- Turns a finger's effort into lift: a mitre gear drives it, and it climbs a fixed stainless screw, Tr 10 x 2, 35 turns for the full stroke.
- Datum: the point where the two gear axes cross, z up along the screw.
- Mating gear: PA6, module 1, 24 teeth, 20 degree pressure angle, shafts at 90 degrees, teeth 8 to 13 mm from the datum.
- Bearing: 15 bore, 5 wide, lower face at z 16. It carries the tower's weight from this part.
- The bearing's housing ends at z 24. A pull must be held there too, by a 15 × 21 × 1 washer and a standard circlip for a 15 mm shaft.
- 70 N while winding; 490 N and 0.5 N m at a stop.
- No lubrication in service.
- 1,500 a year.

Running dry on stainless steel points to acetal, which slides well there and also differs from the PA6 of the mating gear. Teeth and hub are moulded as one piece. The hub is then turned and its thread tapped in one chucking, so thread and bearing seat share an axis.

A shoulder 17.5 mm across ends at z 16 and lifts the bearing's inner ring. Above it a 15 mm journal runs to z 28.5, with a circlip groove of 14.3 mm that leaves the washer 0.2 mm over the housing.

The thread fills the hub from z 15 up, 13.5 mm or 6.75 turns. At a stop its flanks see 490 / (6.75 × 28) = 2.6 MPa. Below the thread an 11 mm core clears the screw and keeps the gear's wall thin for moulding.

The wheel is trimmed to 24.8 mm across, which ends the teeth at z 12.35 on the pitch cone and leaves 6.2 mm of face. For these teeth, 0.5 N m at 10.2 mm mean radius is 49 N, and 49 / (6.2 × 0.85 × 0.37) = 25 MPa at the root, which acetal stands for the odd stop.

The part in CadQuery (millimetres):

```python
"""Nut gear."""

import math
import cadquery as cq

DRAFT = 0.6
CHAMFER = 0.4  # lead-in on shafts and seats
JACK_D = 10
MODULE, TEETH, BACKLASH, GEAR_D = 1, 24, 0.2, 24.8
GEAR_FACE = (8, 13)
GEAR_BACK = 15
NUT_BEARING, NUT_SHOULDER, NUT_END, NUT_GROOVE = (15, 24, 5), (17.5, 16), 28.5, (14.3, 1.1)  # bearing 6802; groove for DIN 471
BRACKET_T = 8
BRACKET_TOP = NUT_SHOULDER[1] + BRACKET_T
CIRCLIP_AT = BRACKET_TOP + 1.2


def mitre_wheel():
    """Spherical involute teeth on their back. The origin is the apex of the cones."""
    pitch, slant = math.radians(45), MODULE * TEETH / math.sqrt(2)
    base = math.asin(math.sin(pitch) * math.cos(math.radians(20)))
    root, tip = pitch - math.atan(1.25 * MODULE / slant), pitch + math.atan(MODULE / slant)
    involute = lambda cone: math.acos(min(math.cos(cone) / math.cos(base), 1)) / math.sin(base) - math.acos(min(math.tan(base) / math.tan(cone), 1))
    half = lambda cone: (math.pi * MODULE - BACKLASH) / (2 * MODULE * TEETH) + involute(pitch) - involute(cone)
    flank = [base + (tip - base) * (k / 4) ** 1.5 for k in range(5)]

    def section(z):
        point = lambda cone, angle: (z * math.tan(cone) * math.cos(angle), z * math.tan(cone) * math.sin(angle))
        outline = cq.Workplane("XY", origin=(0, 0, z)).moveTo(*point(root, -half(base)))
        for at in (2 * math.pi * k / TEETH for k in range(TEETH)):
            outline = (
                outline.lineTo(*point(base, at - half(base)))
                .spline([point(cone, at - half(cone)) for cone in flank[1:]], includeCurrent=True)
                .threePointArc(point(tip, at), point(tip, at + half(tip)))
                .spline([point(cone, at + half(cone)) for cone in flank[-2::-1]], includeCurrent=True)
                .lineTo(*point(root, at + half(base)))
                .threePointArc(point(root, at + math.pi / TEETH), point(root, at + 2 * math.pi / TEETH - half(base)))
            )
        return outline.close().val()

    teeth = cq.Solid.makeLoft([section(z) for z in GEAR_FACE], True)
    back = cq.Workplane("XY", origin=(0, 0, GEAR_FACE[1])).circle((GEAR_D + 1) / 2).extrude(GEAR_BACK - GEAR_FACE[1])
    blank = cq.Solid.makeCone(
        GEAR_D / 2,
        GEAR_D / 2 - GEAR_BACK * math.tan(math.radians(1)),
        GEAR_BACK,
        cq.Vector(0, 0, GEAR_BACK),
        cq.Vector(0, 0, -1),
    )
    return cq.Workplane(obj=teeth).union(back).intersect(cq.Workplane(obj=blank))


# cored out clear of the screw; the thread lies in the hub
core = (
    cq.Workplane("XY", origin=(0, 0, GEAR_FACE[0]))
    .circle((JACK_D + 1) / 2)
    .extrude(GEAR_BACK - GEAR_FACE[0], taper=DRAFT)
)

r, stock, groove = NUT_BEARING[0] / 2, NUT_SHOULDER[0] / 2, (CIRCLIP_AT + 1 - NUT_GROOVE[1], CIRCLIP_AT + 1)
# its hub is turned and its thread tapped in one chucking
hub = (
    cq.Workplane("XZ")
    .polyline([
        (JACK_D / 2, GEAR_BACK),
        (stock, GEAR_BACK),
        (stock, NUT_SHOULDER[1]),
        (r, NUT_SHOULDER[1]),
        (r, groove[0]),
        (NUT_GROOVE[0] / 2, groove[0]),
        (NUT_GROOVE[0] / 2, groove[1]),
        (r, groove[1]),
        (r, NUT_END - CHAMFER),
        (r - CHAMFER, NUT_END),
        (JACK_D / 2, NUT_END),
    ])
    .close()
    .revolve(360, (0, 0, 0), (0, 1, 0))
)

result = mitre_wheel().cut(core).union(hub)
```
